A therapist flips this latch to lock or free the turning of an exoskeleton's leg. One piece should suit left and right; 120 a year. Measure outward from the leg's axis and up from the thigh head's top face.

It hinges on a 4 mm fore-and-aft pin, 23 out and 52 up, between lugs 26.4 mm apart. A 0.5 mm wave washer sits at each side. The hip part's flat face is 16 out. Between heights 1 and 11 it has guides 10.2 mm apart, and the thigh head below has a notch of the same width from 15.8 out. An 8 mm magnet lies flush in the face at height 27.

Open, the latch should stand at about 40 degrees and go no further; the hip's tongue, a flat side 12.8 out, is behind the hinge. Closed, it should stay within 30 mm of the axis. It is handled daily and wiped down.

The magnet decides the material: 430 stainless is magnetic and needs no coating under daily handling. The latch is milled in profile, then its tip is stepped from both sides.

The plate is 5 mm thick and hangs 0.1 mm off the face, so the magnet pulls across a small gap. The tip is 10 mm wide and reaches 12 mm into the head's notch, with 0.1 mm free at each side. Above the guides it widens to 25 mm, which leaves 0.7 mm a side for each wave washer; their friction keeps the latch where it is put.

Round the hinge the plate thickens to 8 mm, out to 27 mm from the axis. A rounded heel continues above the pin. At 40 degrees it comes within 0.25 mm of the tongue's side, which ends the lift without another part. The piece is symmetrical fore and aft, so it fits both legs.

The part in CadQuery (millimetres):

```python
"""Rotation latch. Its tip drops between the yoke's guides into the thigh head's notch; two wave washers centre it and keep it open or shut, a magnet draws it home, and its heel ends the lift.

x runs outward from the leg's axis and z up from the knee's axis; the thigh head's top face is at z = 292."""

import math
import cadquery as cq

LATCH_LIFT = 40
ROCKER_HALF = 12.8
YOKE_HALF = 16
YOKE_Z = 293
HEAD_Z = (270, 292)
LATCH_AT, LATCH_W, LATCH_T, LATCH_TIP, LATCH_HEEL_R, LATCH_PIN = (23, 344), 25, 5, 10, 4, 4
LATCH_REACH = 12
LATCH_GUIDE = 10

x, z = LATCH_AT
face, tip, r, neck = YOKE_HALF + 0.1, HEAD_Z[1] - LATCH_REACH, LATCH_HEEL_R, YOKE_Z + LATCH_GUIDE + 1
top = z + r + (x - ROCKER_HALF - r - 0.25) / math.sin(math.radians(LATCH_LIFT))

# Side profile, with a fully round heel
latch = (
    cq.Workplane("XZ")
    .moveTo(face, tip)
    .lineTo(face + LATCH_T, tip)
    .lineTo(face + LATCH_T, z - 22)
    .lineTo(x + r, z - 10)
    .lineTo(x + r, top - r)
    .threePointArc((x, top), (x - r, top - r))
    .lineTo(x - r, z - 14)
    .lineTo(face, z - 20)
    .close()
    .extrude(LATCH_W / 2, both=True)
)
for u, v, radius in [
    (face, tip, 1),
    (face + LATCH_T, tip, 2),
    (face + LATCH_T, z - 22, 10),
    (x + r, z - 10, 6),
    (x - r, z - 14, 8),
    (face, z - 20, 1),
]:
    latch = latch.edges(cq.selectors.NearestToPointSelector((u, 0, v))).fillet(radius)

# Narrow tip below the neck
side = (LATCH_TIP + LATCH_W) / 2
latch = latch.cut(
    cq.Workplane("YZ")
    .pushPoints([(-side, tip), (side, tip)])
    .rect(LATCH_W, 2 * (neck - tip))
    .extrude(2 * x)
)

# Pin hole
latch = latch.cut(
    cq.Workplane("XZ")
    .center(x, z)
    .circle((LATCH_PIN + 0.1) / 2)
    .extrude(LATCH_W, both=True)
)

result = latch
```
